- Holds a touch panel and a power switch in the front of a cabinet, where a standing operator looks down on them.
- Datum: the lower edge of the opening, at the inner face of the upright cabinet wall, 254 mm above the floor. The opening is 404 wide and 167 high; separate plates close the two ends.
- Touch panel: cut-out 192 x 138, bezel 204 x 150, body 28 deep behind the face; display 86 high, its centre 8 above the bezel's.
- Switch: hole 22.3, label ring 58.
- A frame tube crosses behind, its front 90 mm from the datum, from 137 to 177 high.
- Load: a firm push on the screen, about 50 N.
- Indoor use; 300 a year.

A vertical screen at this height is hard to read from above, so the face leans back. At 30° its top would lie 96 mm deep and hit the electrical plate, which stands upright behind the left end with its front edge 80 mm from the wall. At 22.5° it lies 69 mm deep and clears that plate by 10 mm; the fold lies 60 mm below the frame tube.

With the face's lower edge at the datum, under a level roof, part of the screen and most of the switch's label ring would be hidden. An operator whose eyes are 1.6 m above the floor and 0.6 m in front of the wall looks in past the opening's upper edge at 63°, but the display's top could be seen only below about 38°: the upper 34 of its 86 mm would be lost, and so would the upper 48 of the label ring's 58 mm. So the face sits 90 mm lower, and the roof slopes up from the fold to the opening's upper edge, which stays. The whole display is in view up to about 69°, and the whole label ring up to about 64°. A drop of 70 mm would show the display, but not the top of the ring.

The panel needs a taller opening for this. The cabinet shell's designer is asked to lower the opening's lower edge by 90 mm, to 164 mm above the floor, which makes it 257 high; the end plates' designer, to follow the lower face and the sloping roof; and the wiring's designer, to lead the cables of screen and tilt brake clear of the lowered touch panel and switch.

Face and roof are one piece of 1.5 mm DC01, 404 wide, laser-cut and folded once. The roof, 114 mm long, rises to the cabinet wall at 52° to the level, and the fold stiffens the face's upper edge. A separate roof would add a visible weld there.

The screen's cut-out sits 48 mm right of centre, which leaves room for the switch 130 mm to the left. The cut-out ends about 26 mm short of the fold, so bending doesn't distort it. The bezel covers its edge by 6 mm all round.

The part in build123d (millimetres):

```python
"""Recess panel. The face lies on z = 0 and runs up along y; the roof folds forward at its top, and slopes up to the wall."""

import math
from build123d import *

def polar(radius, angle):
    return radius * math.cos(math.radians(angle)), radius * math.sin(math.radians(angle))


SWITCH_HOLE = 22.3  # IEC 60947-5-1 panel hole
SHEET = 1.5
RECESS_W = 404
RECESS_H = 167  # of the face, from its lower edge to the fold
ROOF_RISE = 90  # from the fold to the opening's upper edge, so that a standing operator sees the whole display
RECESS_SLOPE = 22.5
RECESS_L = RECESS_H / math.cos(math.radians(RECESS_SLOPE))
RECESS_DEEP = RECESS_H * math.tan(math.radians(RECESS_SLOPE))
SCREEN_CUT = (192, 138)
SCREEN_AT = (48, 86)
SELECTOR_AT = (-130, 118)


def folded(points, thickness):
    """The section of a strip whose hollow side follows the points, turning left, with an inner radius of one thickness."""
    ways = [(Vector(b) - Vector(a)).normalized() for a, b in zip(points, points[1:])]
    rights = [Vector(w.Y, -w.X) for w in ways]
    mitres = [rights[0], *((a + b) / (1 + a.dot(b)) for a, b in zip(rights, rights[1:])), rights[-1]]
    outer = [Vector(p) + m * thickness for p, m in zip(points, mitres)]
    with BuildSketch() as section:
        with BuildLine():
            FilletPolyline(*points, radius=thickness)
            FilletPolyline(*outer, radius=2 * thickness)
            Line(points[0], outer[0])
            Line(points[-1], outer[-1])
        make_face()
    return section.sketch


reach = polar(math.hypot(RECESS_DEEP, ROOF_RISE), RECESS_SLOPE + math.degrees(math.atan2(RECESS_DEEP, ROOF_RISE)))
with BuildPart() as panel:
    with BuildSketch(Plane.YZ):
        add(folded([(0, 0), (RECESS_L, 0), (RECESS_L + reach[0], reach[1])], SHEET))
    extrude(amount=RECESS_W / 2, both=True)
    with BuildSketch():
        with Locations(SCREEN_AT):
            Rectangle(*SCREEN_CUT)
        with Locations(SELECTOR_AT):
            Circle(SWITCH_HOLE / 2)
    extrude(amount=-SHEET, mode=Mode.SUBTRACT)

result = panel.part
```
